Please design the moving front skin of a round robot vacuum: 3.6 kg, hitting furniture at 0.32 m/s. Datum: body centre on the floor, x forward, z up.

The visible face is a cone about x 3.5, of 172.5 mm radius at z 18, leaning inward 6 degrees. It runs from z 20 to 77 and back to x 0.5. The skin moves 3.5 mm rearward and yaws 1 degree.

It hangs in four rebates, floors at z 71.6, in a deck at 73.5: two beyond x 145.5, y ±28 to ±44; two beyond y ±148, ahead of x 4.5. The lid over them has 158 mm radius, underside at 73.8. A ring closes the foot with six 2.2 mm screws, 168.3 mm from x 3.5 at ±11, ±52 and ±80 degrees. Return levers press inside at z 41.5, ±19 degrees. An oval sensor window, 36 × 9 mm, sits in the nose at z 45.

Yearly need: 300,000.

A knock carries ½ × 3.6 × 0.32² = 0.18 J, so a tough skin is enough: ABS, injection moulded, 3 mm thick. The 6 degree lean lets it leave the mould freely. Only the nose window needs a slide.

The rim turns in over the deck. Its edge is an arc of 160.5 mm radius about x 2, which leaves 4.5 mm to the lid at the nose and still 1 mm at full stroke.

Four lugs, 10 mm wide, reach inward under the lid. They are 1.7 mm thick where they lie under it, with 0.1 mm to the rebate's floor and 0.4 mm to the lid. So the skin hangs without rattling far and slides freely.

Six bosses inside the wall take the ring's screws from below. Six ribs stiffen the wall between them; their draft thins them from 1.8 mm at the top to 1 mm at the foot. The inner face stays plain where the levers press.

CAD program (build123d, mm):

```python
"""Bumper."""

from math import cos, radians, sin, tan
from build123d import *

SHELL = 3
FINE_DRAFT = 0.6
BODY_R, SKIRT, LEAN = 172.5, 18, 6  # radius at the skirt's edge, its height, and the flank's lean
DECK = 70
DECK_TOP = 73.5
RIM_TOP = 77
BUMPER_END = 0.5
BUMPER_X = 3.5
BUMPER_FOOT = 20
WINDOW, WINDOW_Z = (36, 9), 45  # in the nose
LID_TOP = 76.6
SMALL = (2.5, 1.7, 4.6)
BUMPER_BOSS_R = 168.3
BUMPER_BOSS_ANGLES = (11, -11, 52, -52, 80, -80)
LUG_R = 152
LUG_Z = 71.7
NOSE_LUG_Y = (31, 41)
END_LUG_X = (10, 20)
BUMPER_LIP_R = 160.5
BUMPER_LIP_X = 2


def flank(z):
    """The body's outer radius at height z."""
    return BODY_R - (z - SKIRT) * tan(radians(LEAN))


def polar(r, angle, origin=(0, 0)):
    return origin[0] + r * cos(radians(angle)), origin[1] + r * sin(radians(angle))


BUMPER_BOSSES = [polar(BUMPER_BOSS_R, a, (BUMPER_X, 0)) for a in BUMPER_BOSS_ANGLES]
ON_X = Plane.YZ  # sketch (y, z), depth along +x


def outline(*points):
    """A polygon; a third number rounds that corner."""
    with BuildSketch() as sketch:
        area = sum(a[0] * b[1] - a[1] * b[0] for a, b in zip(points, points[1:] + points[:1]))
        Polygon(*[p[:2] for p in (points if area > 0 else points[::-1])], align=None)
        for x, y, radius in (p for p in points if len(p) == 3):
            fillet(sketch.vertices().sort_by_distance((x, y, 0))[0], radius)
    return sketch.sketch


def rect(x0, x1, y0, y1, r=0):
    with BuildSketch() as sketch:
        with Locations(((x0 + x1) / 2, (y0 + y1) / 2)):
            RectangleRounded(abs(x1 - x0), abs(y1 - y0), r) if r else Rectangle(abs(x1 - x0), abs(y1 - y0))
    return sketch.sketch


def discs(d, *points):
    with BuildSketch() as sketch:
        with Locations(*(points or [(0, 0)])):
            Circle(d / 2)
    return sketch.sketch


def oval(size, grow=0, at=(0, 0)):
    with BuildSketch() as sketch:
        with Locations(at):
            SlotOverall(size[0] + 2 * grow, size[1] + 2 * grow)
    return sketch.sketch


def mirrored(*sketches):
    """Left-hand sketches, and their mirror images on the right."""
    return [*sketches, *[sketch.mirror(Plane.XZ) for sketch in sketches]]


def prism(sketch, z0, z1, draft=0, on=Plane.XY):
    """The sketch at z0, extruded to z1; draft narrows it toward z1."""
    solids = []
    for face in (face for s in (sketch if isinstance(sketch, list) else [sketch]) for face in s.faces()):
        solid = extrude(face if face.normal_at().Z > 0 else -face, amount=abs(z1 - z0), taper=draft, mode=Mode.PRIVATE).solid()
        solids.append(on.location * Pos(0, 0, z0) * (solid if z1 > z0 else solid.mirror(Plane.XY)))
    return solids


def lathed(profile, at=(0, 0), a0=0, arc=360):
    """The profile (r, z) turned about an upright axis."""
    return [Pos(*at) * Rot(0, 0, a0) * revolve(Plane.XZ * outline(*profile), Axis.Z, arc, mode=Mode.PRIVATE).solid()]


def pad(*args, **words):
    add(prism(*args, **words))


def cut(*args, **words):
    add(prism(*args, **words), mode=Mode.SUBTRACT)


def common(solids, tool):
    return [s for solid in solids for s in (solid & tool[0]).solids()]


def cone_of(grow, z0, z1, x=0):
    """All that lies inside the body's flank, grown by so much."""
    return lathed([(0, z0), (flank(z0) + grow, z0), (flank(z1) + grow, z1), (0, z1)], (x, 0))


centre = (BUMPER_X, 0)
with BuildPart() as bumper:
    profile = [(158.9, 74), (158.9, 75), (162, RIM_TOP, 1), (flank(RIM_TOP), RIM_TOP, 3.2), (flank(BUMPER_FOOT), BUMPER_FOOT), (flank(BUMPER_FOOT) - SHELL, BUMPER_FOOT), (flank(74) - SHELL, 74)]
    add(lathed(profile, centre, -93, 186))
    cut(rect(-30, BUMPER_END + 0.6, -200, 200), 80, 10, FINE_DRAFT)
    ring = discs(2 * flank(LID_TOP) - SHELL, centre) - discs(2 * LUG_R, centre)
    pad([ring & lug for lug in mirrored(rect(100, 200, *NOSE_LUG_Y), rect(*END_LUG_X, 100, 200))], LUG_Z, 74.5)
    cut(discs(2 * BUMPER_LIP_R, (BUMPER_LIP_X, 0)), DECK_TOP - 0.1, RIM_TOP)
    add(common(prism(discs(SMALL[2] + 0.9, *BUMPER_BOSSES), 63, BUMPER_FOOT, FINE_DRAFT), cone_of(-1, SKIRT, DECK, BUMPER_X)))
    ribs = [Pos(*centre) * Rot(0, 0, s * a) * rect(165, 172, -1, 1) for a in (30, 41, 73) for s in (1, -1)]
    add(common(prism(ribs, 68, BUMPER_FOOT + 2, FINE_DRAFT), cone_of(-1, SKIRT, DECK, BUMPER_X)))
    cut(discs(SMALL[1], *BUMPER_BOSSES), BUMPER_FOOT, BUMPER_FOOT + 17)
    cut(oval(WINDOW, at=(0, WINDOW_Z)), 165, 180, on=ON_X)

result = bumper.part
```
